A tension spring holds the vane of a dryer's air valve on either of its two seats, even when the compressed air fails. One hook pulls on the vane's lever, the other on a fixed post on the valve's cover. The post is wanted.

- Datum: the cover's outer face. The cover is 6 mm of steel, with a 12.4 mm hole for the post, 150 mm from the vane shaft.
- Spring: 24 mm outside, 3 mm wire, hooks 18 mm inside. Its axis runs parallel to the cover, 67 mm out, so that it passes over the shaft's end bolt.
- Pull: 150 N with the vane seated, about 180 N at mid-swing. The spring's direction sways with the lever.
- The hook must not slide along the post or off it.
- Lagging 20 mm thick lies on the cover, which can reach 270 °C.
- Quantity: 50 a year.

The spring pulls 67 mm above the cover, so the post is a small cantilever. It is turned from 16 mm S235 bar, which can be welded to the steel cover and bears its heat.

The hook lies in a groove 5 mm wide, centred at 67 mm. The 3 mm wire can swivel there as the lever swings, but cannot wander. The groove is 8 mm across, so its shoulders are 4 mm high, more than the wire's thickness. Beyond it is a 3 mm head of 16 mm diameter, over which the 18 mm hook still slips.

At the foot a 12 mm tail enters the cover's hole. It is 4 mm long in the 6 mm plate, and the weld fills the rest.

That tail is weakest at its weld: 180 × 71 ÷ 170 = 75 MPa, under half of the 160 MPa or so at which S235 yields at 270 °C. The 16 mm bar above it sees only 180 × 67 ÷ 402 = 30 MPa.

CAD program (FreeCAD, mm):

```python
"""Spring post."""

import FreeCAD as App
import Part
from FreeCAD import Vector

VALVE_W = 240
VALVE_PLATE_T = 6
PIN_D = 12
SPRING_Z = 193
ANCHOR_BAR, ANCHOR_NECK, ANCHOR_HEAD = 16, (8, 5), 3  # the bar, the groove for the hook (across and wide), and the head
SPRING_POST = (SPRING_Z - VALVE_W / 2 - VALVE_PLATE_T, VALVE_PLATE_T - 2)


def boss(d, z0, z1):
    return Part.makeCylinder(d / 2, z1 - z0, Vector(0, 0, z0))


def spring_anchor(reach, tail):
    """Its tail is welded into a plate; the spring's hook lies in the groove."""
    neck, width = ANCHOR_NECK
    top = reach + width / 2 + ANCHOR_HEAD
    anchor = boss(PIN_D, -tail, 0).multiFuse([
        boss(ANCHOR_BAR, 0, reach - width / 2),
        boss(neck, reach - width / 2, reach + width / 2),
        boss(ANCHOR_BAR, reach + width / 2, top),
    ]).removeSplitter()
    rim = [e for e in anchor.Edges if abs(e.CenterOfMass.z - top) < 0.01]
    return anchor.makeChamfer(1, rim)


result = spring_anchor(*SPRING_POST)
Part.show(result)
```
